Three places on a robot arm need a small block that shows the joint's zero. At two of them a 6 mm gauge pin also passes through the block into a reamed hole in the casting below, and the block must shield that hole's mouth from knocks. Take the hole's centre as the datum. Two M5 threads, 9.6 mm deep, lie 11 mm from it on either side. The flat pad under the block reaches at least 21 along the line of the threads and 14 across it. On one joint another link sweeps past 41 above the pad. On another, where no pin is used, the pad itself sweeps past the edge of a fixed lid, 30 above it. No working load; workshop dirt, oil and the odd spanner. One design for all three places, 4,500 a year.

The block only has to be tough, cheap and out of the way, and the casting's reamed hole does the locating. So the pin's hole is a plain 6.6 mm, 0.3 clear all round. The screws' 5.5 mm holes let the block shift by 0.25, which leaves almost nothing for holes drilled a little off. So where a pin is used, the screws are tightened with the gauge pin in place, and the block cannot fight it.

A piece of flat bar 25 x 40 x 10 mm fits within the pad on all sides, stays 31 below the passing link and clears the fixed lid by 20. Two M5 cap screws hold it 22 apart. Their counterbores are 10 wide and 6 deep, so the 5 mm heads end 1 below the face and a knock lands on the block. That leaves 4 mm of steel under each head, 2.7 between counterbore and pin hole, and 4 at the ends.

S235 is sawn to length, drilled and counterbored from one side, then zinc plated against damp. Nothing on it needs a close tolerance.

CAD program (FreeCAD, mm):

```python
"""Zero mark."""

import FreeCAD as App
import Part
from FreeCAD import Vector

CLEARANCE = {3: 3.4, 4: 4.5, 5: 5.5, 6: 6.6, 8: 9, 10: 11, 12: 13.5, 16: 18}
SPOT_FACE = {3: 6.5, 4: 8, 5: 10, 6: 11, 8: 15, 10: 18, 12: 20, 16: 32}

GAUGE = 6
MARK = (25, 40, 10)
MARK_HOLES = 22

mark = Part.makeBox(*MARK, Vector(-MARK[0] / 2, -MARK[1] / 2, 0))

# Mark screw
for y in (MARK_HOLES / 2, -MARK_HOLES / 2):
    mark = mark.cut(Part.makeCylinder(SPOT_FACE[5] / 2, MARK[2] - 4 + 1, Vector(0, y, 4)))
    mark = mark.cut(Part.makeCylinder(CLEARANCE[5] / 2, MARK[2] + 2, Vector(0, y, -1)))

# Gauge pin
mark = mark.cut(Part.makeCylinder(CLEARANCE[GAUGE] / 2, MARK[2] + 2, Vector(0, 0, -1)))

result = mark
Part.show(result)
```
